- Joins a robot arm's elbow drive to its forearm at right angles; 1 a year.
- Datum: drive axis z, with the drive's shoulder at z = 0 and this part behind it (−z). The forearm leaves along +x.
- Drive: spigot 78 mm, 14 long.
- Forearm: spigot 64 mm, 14 long, axis at z = −59, shoulder at x = 64.
- Both spigots, 8 mm from the shoulder: six radial M5 threads 60 degrees apart, and four 5 mm spring pins at 30, 150, 210 and 335 degrees. Angles run clockwise, looking into this part, and one thread lies at zero: at y for the forearm, 30 degrees clockwise from x for the drive.
- Torque: 66 N m held, 150 peak, without play.
- Cables turn the corner inside and must be reachable from behind, through a cover on three M3 on a 93 mm circle.
- Indoor use, visible.

The part is a tee: a barrel of 100 mm on the drive's axis and a 75 mm socket to the side. A casting would need a pattern for one piece, so it is milled from a block of 6061 in five set-ups.

The forearm's socket is 15 mm deep and the drive's 17, so each spigot seats on its shoulder and not on its end. Countersunk screws hold the spigots in, and the pins take the torque. At 150 N m a forearm pin carries about 1.4 kN, which presses its 5.5 mm wall with 51 MPa.

Behind the drive's socket the barrel opens to 86 mm right through to the rear, and a 44 mm passage leads into the forearm. Fingers can so guide the cables round the corner. The 7 mm wall that remains takes the cover's M3 threads.

At 104 mm long the barrel reaches 7.5 mm past the side socket. A 6 mm blend joins the two.

The model, in CadQuery:

```python
"""Elbow. Takes the third joint's spigot at z = 0, and the forearm in its side socket."""

import math
import cadquery as cq

BLEND_R = 6


class Socket:
    def __init__(self, od, bore, deep=15, screw=5, angles=range(0, 360, 60), ring=8, pin=5):
        self.od, self.bore, self.deep = od, bore, deep
        self.screw, self.angles, self.ring, self.pin = screw, angles, ring, pin


THICK_SOCKET = Socket(od=100, bore=78)
SOCKET_PIN_ANGLES = (30, 150, 210, 335)
FOREARM_SOCKET = Socket(od=75, bore=64)


class ELBOW:
    od, rear, chamber = 100, -104, 86
    socket = FOREARM_SOCKET
    boss_z, boss_x = -59, 64
    cover_pcd = 93


PITCH = {3: 0.5, 4: 0.7, 5: 0.8, 6: 1, 8: 1.25, 10: 1.5}
TAP_DRILL = {3: 2.5, 4: 3.3, 5: 4.2, 6: 5, 8: 6.8}
CLEAR = {3: 3.4, 4: 4.5, 5: 5.5, 6: 6.6, 8: 9, 10: 10.5}
SUNK_HEAD, SINK_BELOW = 2.24, 0.35  # ISO 10642: head over thread; its depth under a round face
POINT = 0.3  # height of a drill's point over its diameter


def polar(r, angle, z=0):
    return cq.Vector(r * math.cos(math.radians(angle)), r * math.sin(math.radians(angle)), z)


def ring_of(pcd, count, z=0, start=0):
    return [polar(pcd / 2, start + 360 * k / count, z) for k in range(count)]


def tapped(m, depth):
    """A blind tapped hole, going up from the origin."""
    thread_r, drill_r = m / 2, TAP_DRILL[m] / 2
    end = depth + 3 * PITCH[m]
    return (
        cq.Workplane("XZ")
        .polyline([(0, 0), (thread_r, 0), (thread_r, depth), (drill_r, depth), (drill_r, end), (0, end + POINT * TAP_DRILL[m])])
        .close()
        .revolve(360, (0, 0, 0), (0, 1, 0))
    )


def on_socket(body, s, mouth, angle):
    """A workplane facing out of a socket's wall, 1 mm clear of it."""
    at = mouth.toWorldCoords(polar(s.od / 2 + 1, angle, s.ring))
    out = at - mouth.toWorldCoords(cq.Vector(0, 0, s.ring))
    return body.copyWorkplane(cq.Workplane(cq.Plane(at, mouth.zDir, out))).pushPoints([(0, 0)])


def socket_screws(body, s, mouth):
    """Countersunk holes round a socket."""
    sink = SUNK_HEAD * s.screw + 2 * SINK_BELOW
    for a in s.angles:
        # the sink runs on into a blend that rises beside it
        body = on_socket(body, s, mouth, a).cskHole(CLEAR[s.screw], sink + 2, 90, (s.od - s.bore) / 2 + 2)
    return body


def socket_pins(body, s, mouth):
    """Socket and spigot are drilled in one jig. A pin is driven on into the hollow to part them."""
    for a in SOCKET_PIN_ANGLES:
        body = on_socket(body, s, mouth, a).hole(s.pin, (s.od - s.bore) / 2 + 2)
    return body


def socket_holes(body, s, mouth):
    return socket_pins(socket_screws(body, s, mouth), s, mouth)


def make_tee(j, front):
    """The outside of a housing: a barrel, and the side socket blended into it."""
    s = j.socket
    barrel = cq.Workplane(cq.Plane((0, 0, front), (-1, 0, 0), (0, 0, 1))).circle(j.od / 2).extrude(j.rear - front)
    boss = cq.Workplane(cq.Plane((0, 0, j.boss_z), (0, 0, 1), (1, 0, 0))).circle(s.od / 2).extrude(j.boss_x)
    socket_room = (
        cq.Workplane("XY", origin=(j.boss_x, 0, j.boss_z))
        .polyline([(0, 0), (0, s.bore / 2 + 0.6), (-0.6, s.bore / 2), (-s.deep, s.bore / 2), (-s.deep, 0)])
        .close()
        .revolve(360, (0, 0, 0), (1, 0, 0))
    )
    return (
        barrel.union(boss)
        .edges()
        .filter(lambda e: e.geomType() not in ("LINE", "CIRCLE"))
        .fillet(BLEND_R)
        .cut(socket_room)
    )


ELBOW_MOUTH = cq.Plane((0, 0, 0), polar(1, -30), (0, 0, -1))
SIDE_SOCKET = cq.Plane((ELBOW.boss_x, 0, ELBOW.boss_z), (0, 1, 0), (-1, 0, 0))
ELBOW_STEP, ELBOW_WAY = -THICK_SOCKET.deep - 2, 44

s = THICK_SOCKET
room = [(0, 0), (s.bore + 1.2, 0), (s.bore, -0.6), (s.bore, ELBOW_STEP), (ELBOW.chamber, ELBOW_STEP), (ELBOW.chamber, ELBOW.rear + 0.5), (ELBOW.chamber + 1, ELBOW.rear), (0, ELBOW.rear)]
hollow = cq.Workplane("XZ").polyline([(d / 2, z) for d, z in room]).close().revolve(360, (0, 0, 0), (0, 1, 0))
way = cq.Workplane(SIDE_SOCKET).circle(ELBOW_WAY / 2).extrude(ELBOW.boss_x)

elbow = make_tee(ELBOW, 0).cut(hollow).cut(way)
for spot in ring_of(ELBOW.cover_pcd, 3, ELBOW.rear, 60):
    elbow = elbow.cut(tapped(3, 7.5).translate(spot))
elbow = socket_holes(elbow, s, ELBOW_MOUTH)
elbow = socket_holes(elbow, ELBOW.socket, SIDE_SOCKET)

result = elbow
```
